- Ends the vertical travel of a robot's spindle by meeting the end of a nut. One sits at each end of the travel.
- Spindle: 20 h7, hollow, hardened, with ball grooves. It can't be drilled or tapped, and the position is set at assembly.
- Nut end: a flat ring, 34 mm outside.
- Passage: the piece at the top sinks into a 40 mm bore at the bottom of the stroke, and turns there with the spindle.
- Length along the spindle adds directly to the spindle's length.
- Load: the lift drive can press against it with 360 N. In a fault, 6.6 kg may arrive at up to 1 m/s, and the drive's spinning parts then bring another 6 J.
- Indoor, near greased nuts.
- 8,000 a year, two to a robot.

A hardened spindle that can't be drilled leaves clamping. The collar is a ring of C45, bored to 20 mm, with one 1.5 mm slit and one M4 × 12 screw across it.

Tightened to 3 N m, the screw pulls 3 / (0.2 × 0.004) = 3.75 kN. Both halves together hold about 2 × 0.15 × 3.75 = 1.1 kN along the spindle, three times the drive's 360 N. A full-speed hit is worse. The 6.6 kg bring 3.3 J and the drive's spinning parts 6 J, and 1.1 kN needs 9.3 / 1.1 = 8.5 mm to take that up, or 9.3 / (1.1 − 0.36) = 12.6 mm if the drive keeps pushing. Steel on steel gives far less, so the collar slips. The upper one sits at the spindle's very end and is only 11 mm wide, so the first hit could push it off, and the spindle could then drop out of its nuts. As drawn, the upper collar is no safe stop for such a hit. The spindle must be made 30 mm longer, all of it above that collar, which gives over twice the slip reckoned here. After any such hit the collar must be set back and tightened afresh before the robot runs again. How far it really slips is still to be tested.

The outside is 37 mm, which covers the nut's 34 mm end and passes the 40 mm bore. The screw sits 13.6 mm from the axis, close to the spindle, and its head lies in a pocket that is open to the outside. The head passes the bore with more than 1 mm to spare.

The width is 11 mm, which leaves 1.75 mm on each side of the 7.5 mm pocket. The collar is turned, cross-drilled, tapped, milled for the pocket and slit, then nickel plated.

The model, in build123d:

```python
"""Stop collar."""

from build123d import *

CLEAR = {3: 3.4, 4: 4.5, 5: 5.5, 6: 6.6, 8: 9}  # ISO 273 medium
SINK = {3: (6.5, 3.4), 4: (7.5, 4.4), 5: (9.5, 5.4)}  # counterbores for ISO 4762
LEAD_IN = 0.5
UP = (Align.CENTER, Align.CENTER, Align.MIN)
SHAFT_D = 20
COLLAR_D = 37
COLLAR_W = 11
COLLAR_SCREW_X, COLLAR_SEAT = 13.6, 4
SLIT = 1.5


def disc(d, z0, z1, points=((0, 0),), mode=Mode.ADD, plane=Plane.XY):
    """Cylinders from z0 to z1 at the points of a plane."""
    with Locations(*[plane.location * Pos(x, y, min(z0, z1)) for x, y in points]):
        Cylinder(d / 2, abs(z1 - z0), align=UP, mode=mode)


def bore(d, z0, z1, points=((0, 0),), plane=Plane.XY):
    disc(d, z0, z1, points, Mode.SUBTRACT, plane)


def block(xs, ys, zs, mode=Mode.ADD):
    with Locations((sum(xs) / 2, sum(ys) / 2, sum(zs) / 2)):
        Box(*(abs(b - a) for a, b in (xs, ys, zs)), mode=mode)


def outline(points, plane=Plane.XY, radius=0):
    """A sketch of one polygon, its corners rounded."""
    turn = sum(a[0] * b[1] - a[1] * b[0] for a, b in zip(points, [*points[1:], points[0]]))
    with BuildSketch(plane) as sketch:
        Polygon(*(points if turn > 0 else points[::-1]), align=None)
        if radius:
            fillet(sketch.vertices(), radius)
    return sketch.sketch


def turned(profile, mode=Mode.ADD):
    """Revolves an outline of (radius, z) about the z axis."""
    revolve(outline(profile, Plane.XZ), Axis.Z, mode=mode)


def stepped(steps, inside=False):
    """The contour (radius, z) of a row of (diameter, from, to), with a lead-in on each edge that stands out."""
    way, points = (1 if inside else -1), []
    for k, (d, z0, z1) in enumerate(steps):
        free = [not 0 <= n < len(steps) or way * (steps[n][0] - d) > 3 * LEAD_IN for n in (k - 1, k + 1)]
        points += [(d / 2 + way * LEAD_IN, z0), (d / 2, z0 + LEAD_IN)] if free[0] else [(d / 2, z0)]
        points += [(d / 2, z1 - LEAD_IN), (d / 2 + way * LEAD_IN, z1)] if free[1] else [(d / 2, z1)]
    return points


def lathe_body(outside, inside=None):
    hole = stepped(inside, True) if inside else [(0, outside[0][1]), (0, outside[-1][2])]
    turned(stepped(outside) + hole[::-1])


screw = [(COLLAR_SCREW_X, COLLAR_W / 2)]
with BuildPart() as collar:
    lathe_body([(COLLAR_D, 0, COLLAR_W)], [(SHAFT_D, 0, COLLAR_W)])
    bore(4, 0, COLLAR_D, screw, Plane.XZ)
    bore(CLEAR[4], 0, -COLLAR_D, screw, Plane.XZ)
    bore(SINK[4][0], -COLLAR_SEAT, -COLLAR_D, screw, Plane.XZ)
    block((COLLAR_SCREW_X, COLLAR_D), (COLLAR_SEAT, COLLAR_D), [(COLLAR_W + s * SINK[4][0]) / 2 for s in (-1, 1)], Mode.SUBTRACT)
    block((0, COLLAR_D), (-SLIT / 2, SLIT / 2), (0, COLLAR_W), Mode.SUBTRACT)

result = collar.part
```
